A coloured ring finishes the top of a robot's base. It is made in two halves, front and rear, and one part should serve for both: 2,000 a year.

Heights are from the floor; plan sizes from the robot's centre. The ring sits on the edge of a 3 mm plastic skirt at z 176, where the skirt is a rounded square reaching about 250 mm to the sides and 253 mm to front and rear. It is glued there and must find its own place while the glue sets. A flat lid closes the base. Its underside is at z 194 and its edge reaches 241 mm to the sides and 244 mm to front and rear; the ring has to support that edge all round. The halves meet at the sides with a 1 mm gap. A lidar scans at z 212, so nothing may rise above z 200. It gets scuffs and daily wiping, and carries only the lid's edge.

The ring has to cover the skirt's edge and hold up the lid, so its section is an angle: a 3 mm outer wall from z 176 to 194, with a 3 mm flange turned inward at the top. The flange runs 6 mm under the lid's edge. Its top at z 194 leaves 18 mm below the lidar's plane.

The outer face stands about 1 mm proud of the skirt, so a small mismatch reads as a step that was meant. It leans inward towards the top.

Four thin ribs locate it, two at the end and one on each flank. They reach 5 mm down inside the skirt and keep the part from shifting sideways or outward while the glue sets. Those on the flanks have 0.2 mm of clearance; those at the end touch the skirt when the seam is 1 mm wide. All four start 1.4 mm thick and thicken upward for draft.

Nothing stops a half from sliding inward, towards the seam, because all four ribs lie inside the skirt; in that direction it does not find its own place. So each half is drawn outward against its end ribs, and taped to the skirt on both flanks until the glue has set. If the end ribs had 0.2 mm of clearance too, this would open the seam to 1.4 mm.

It is moulded in coloured ABS, so scuffs do not show another colour. The shape is the same left and right, and the skirt's outline is alike front and rear, so one mould makes both halves.

CAD program (CadQuery, mm):

```python
"""Trim half."""

import cadquery as cq

# Half width, half length and height of each section
BASE = ((233, 239, 22), (242, 248, 70), (248, 252, 130), (250, 253, 184))
TRIM = ((251, 254, 172), (250, 253, 186), (246, 249, 200))
FULL = 0.84
WALL = 3
ROOT_R = WALL / 2
SEAM = 1
FLANK_DRAFT = 0.01
FAR = 400  # a cut that runs right out of the robot
TRIM_PILOT_X, TRIM_PILOT_Y = 110, 90  # ribs that locate the trim in the skirt
SKIRT_TOP = 176
TRIM_TOP = 194
LID_PLAN = (241, 244)


def section(half_width, half_length, z):
    """A rounded square of four Bezier quarters; its flanks have draft from y = 0."""
    edges = []
    for sx, sy in ((1, 1), (-1, 1), (-1, -1), (1, -1)):
        x, y = sx * half_width, sy * half_length
        poles = [(x, 0), (x * (1 - FLANK_DRAFT), FULL * y), (FULL * x, y), (0, y)]
        if sx * sy < 0:
            poles.reverse()
        edges.append(cq.Edge.makeBezier([cq.Vector(u, v, z) for u, v in poles]))
    return cq.Wire.assembleEdges(edges)


def skin(depth, rows):
    """The solid that lies `depth` under the outer surface."""
    sections = []
    for k, (half_width, half_length, z) in enumerate(rows):
        below, above = rows[max(k - 1, 0)], rows[min(k + 1, len(rows) - 1)]
        side = cq.Vector(above[0] - below[0], above[2] - below[2], 0).normalized()
        end = cq.Vector(above[1] - below[1], above[2] - below[2], 0).normalized()
        sections.append(section(half_width - side.y * depth, half_length - end.y * depth, z + end.x * depth))
    return cq.Solid.makeLoft(sections)


def skin_y(x, z, depth, rows):
    """Where the front of that solid lies at x, z."""
    line = cq.Edge.makeLine(cq.Vector(x + 0.01, 0, z), cq.Vector(x + 0.01, FAR, z))
    return max(vertex.Y for vertex in line.intersect(skin(depth, rows)).Vertices())


def skin_x(y, z, depth, rows):
    """Where the right flank of that solid lies at y, z."""
    line = cq.Edge.makeLine(cq.Vector(0, y + 0.01, z), cq.Vector(FAR, y + 0.01, z))
    return max(vertex.X for vertex in line.intersect(skin(depth, rows)).Vertices())


def rib(corners, plane, tip_t):
    """A rib with that outline, which thickens by its draft along the plane's Y."""
    tip, root = min(v for _, v in corners), max(v for _, v in corners)
    low, high = tip - 1, root + 1
    low_t, high_t = (tip_t / 2 + (v - tip) * FLANK_DRAFT for v in (low, high))
    wedge = (
        cq.Workplane(cq.Plane(plane.origin, plane.zDir * -1, plane.xDir))
        .polyline([(low_t, low), (high_t, high), (-high_t, high), (-low_t, low)])
        .close()
        .extrude(FAR, both=True)
    )
    return cq.Workplane(plane).polyline(corners).close().extrude(2 * WALL, both=True).intersect(wedge)


def trim_form(depth=0.0):
    below_top = cq.Workplane("XY").rect(2 * FAR, 2 * FAR).extrude(TRIM_TOP - depth)
    return cq.Workplane(obj=skin(depth, TRIM)).intersect(below_top)


half = cq.Workplane("XY", origin=(0, SEAM / 2, SKIRT_TOP)).box(2 * FAR, FAR, FAR, centered=(True, False, False))
trim = trim_form().intersect(half).cut(trim_form(WALL))

# The root between the wall and the underside of the top
trim = trim.edges(
    cq.selectors.BoxSelector((-FAR, SEAM, TRIM_TOP - WALL - 0.5), (FAR, FAR, TRIM_TOP - WALL + 0.5))
).fillet(ROOT_R)

opening = cq.Workplane("XY").add(section(LID_PLAN[0] - 6, LID_PLAN[1] - 6, 0)).toPending().extrude(FAR)
trim = trim.cut(opening)

pilot = [
    (-8, TRIM_TOP - 2),
    (0.3, TRIM_TOP - 2),
    (2.8, SKIRT_TOP + 0.5),
    (0, SKIRT_TOP + 0.5),
    (-0.1, SKIRT_TOP - 3),
    (-1.5, SKIRT_TOP - 5),
    (-6, SKIRT_TOP - 5),
]
# The end ribs touch the skirt, and so set the seam; those on the flanks have play.
for plane, wall, play in (
    (cq.Plane.named("YZ", (TRIM_PILOT_X, 0, 0)), skin_y(TRIM_PILOT_X + 1, SKIRT_TOP, WALL, BASE), 0),
    (cq.Plane.named("XZ", (0, TRIM_PILOT_Y, 0)), skin_x(TRIM_PILOT_Y + 1, SKIRT_TOP, WALL, BASE), 0.2),
):
    right = rib([(wall - play + u, z) for u, z in pilot], plane, 1.4)
    trim = trim.union(right).union(right.mirror("YZ"))

result = trim
```
